This is the floor of a six-arm drone hub. A second plate lies 22 mm above it. The datum is the centre, with the nose at −y.

- Six arm pivots, M3, at radius 42, on headings 0°, 60° and so on from +x.
- Arm holders at radius 71.5 on each heading; offsets run sideways from the arm's axis.
  - 60°, 120°, 240°, 300°: 3 mm pegs at 12.5 and 19.5, a 2.2 mm screw at 26.5, all toward the y axis.
  - 0°, 180°: pegs at ±3.5, screws at 10.8 and 15.8 clockwise.
- M3 spacers at (0, ±76) and (±50.5, ±25.9).
- Eight M3 screws, which hold four rail hangers under the plate, driven from below with the hub closed, at (±10, ±41.5) and (±50, ±41.5).
- A circuit board on a 30.5 mm M3 square; its leads pass through the middle.
- A cable tie beside each arm, 9.5 from its axis, opposite the holder's screws.
- Each arm lifts with 20 N, 283 mm beyond its pivot.
- Light; 3,000 a year.

Everything here is a hole position in a flat piece, so I use 2 mm phenolic laminate, drilled and routed in one set-up. Pivots and arm holders then share one datum. The yearly number would not pay for a punching die.

The farthest screw lies at √(71.5² + 26.5²) = 76.3 mm. A 160 mm disc leaves 2.5 mm of material outside its 2.4 mm hole. Peg holes are 3.1 mm for a close fit.

The eight screws from below need threads that stay put in a closed hub, so their holes are 4.2 mm, for press-in nuts. A 30 mm centre hole passes the leads and leaves 5 mm to the board's screw holes.

To save mass, a 15 mm window sits on each arm's line between pivot and holder, leaving 4.4 mm to the pivot hole. Two triangular windows lie fore and aft, with their bases 50 mm out, 6.4 mm clear of the nut holes. Four spare M3 holes are added at (±44, ±33).

The model, in build123d:

```python
"""Lower plate."""

import math
from build123d import *

M3_HOLE = 3.2
SNUG = 0.1
CLINCH_HOLE = 4.2  # for M3 press-in nuts
HUB_D = 160
HUB_T = 2
HUB_BORE = 30  # way for the power and signal leads
LOWER_WINDOW = (15, 55.5)
ARROW_TIP = 73
LOWER_ARROW = (28, 50, 3.5)  # leaves broad webs round the hangers
TIE_HOLE, TIE_OFFSET = 5.5, 9.5
SPARE_X, SPARE_Y = 44, 33
CONTROLLER_PITCH = 30.5  # the M3 square of 36 mm flight controllers and distribution boards, square to the nose
ARMS = [(0, 0), (60, 1), (120, -1), (180, 0), (240, 1), (300, -1)]
FOLD = 60
PIVOT_R = 42
TUBE_D = 16
PIVOT_HOLE = 3.1
CLIP_R, CLIP_SCREWS, CLIP_HOLE = 71.5, (10.8, 15.8), 2.4
CLIP_POST_Y = 26.5
PEG_D = 3
CLIP_PEGS = (12.5, 19.5)
RING_PEGS = (-3.5, 3.5)
SPACER_AF, SPACER_Y, STOP_X = 5, 76, 50.5
STOP_Y = PIVOT_R * math.sin(math.radians(FOLD)) - TUBE_D / 2 - SPACER_AF / 2
SPACERS = [(0, -SPACER_Y), (0, SPACER_Y), (STOP_X, STOP_Y), (-STOP_X, STOP_Y), (-STOP_X, -STOP_Y), (STOP_X, -STOP_Y)]
RAIL_X = 30
HANGER_Y = 41.5
HANGER_SCREW = 20


def clip_side(swing):
    """The side of the open arm on which the back of its clip stands."""
    return swing or -1


def beside_arm(heading, swing, offsets):
    """Places on a hub plate across an open arm at its clip, measured toward the clip's back."""
    return [Rot(0, 0, heading) * Pos(CLIP_R, clip_side(swing) * y) for y in offsets]


def hub_outline(round_window, triangle):
    """What the two hub plates have in common."""
    with BuildSketch() as plate:
        Circle(HUB_D / 2)
        Circle(HUB_BORE / 2, mode=Mode.SUBTRACT)
        with PolarLocations(round_window[1], len(ARMS)):
            Circle(round_window[0] / 2, mode=Mode.SUBTRACT)
        with PolarLocations(0, 2):
            add(triangle, mode=Mode.SUBTRACT)
        with PolarLocations(PIVOT_R, len(ARMS)):
            Circle(PIVOT_HOLE / 2, mode=Mode.SUBTRACT)
        for heading, swing in ARMS:
            with Locations(beside_arm(heading, swing, [-TIE_OFFSET])):
                Circle(TIE_HOLE / 2, mode=Mode.SUBTRACT)  # for the owner's cable ties
        with Locations(SPACERS):
            Circle(M3_HOLE / 2, mode=Mode.SUBTRACT)
        with GridLocations(2 * SPARE_X, 2 * SPARE_Y, 2, 2):
            Circle(M3_HOLE / 2, mode=Mode.SUBTRACT)
        with GridLocations(CONTROLLER_PITCH, CONTROLLER_PITCH, 2, 2):
            Circle(M3_HOLE / 2, mode=Mode.SUBTRACT)
    return plate.sketch


def arrow(width, base, corner):
    """The triangular window that points along the line of flight."""
    with BuildSketch() as window:
        Polygon((-width / 2, -base), (0, -ARROW_TIP), (width / 2, -base), align=None)
        fillet(window.vertices(), corner)
    return window.sketch


with BuildPart() as plate:
    with BuildSketch():
        add(hub_outline(LOWER_WINDOW, arrow(*LOWER_ARROW)))
        for heading, swing in ARMS:
            with Locations(beside_arm(heading, swing, [CLIP_POST_Y] if swing else CLIP_SCREWS)):
                Circle(CLIP_HOLE / 2, mode=Mode.SUBTRACT)
            with Locations(beside_arm(heading, swing, CLIP_PEGS if swing else RING_PEGS)):
                Circle((PEG_D + SNUG) / 2, mode=Mode.SUBTRACT)
        with GridLocations(2 * RAIL_X, 2 * HANGER_Y, 2, 2), GridLocations(2 * HANGER_SCREW, 0, 2, 1):
            Circle(CLINCH_HOLE / 2, mode=Mode.SUBTRACT)  # for the rail hangers' nuts
    extrude(amount=HUB_T)

result = plate.part
```
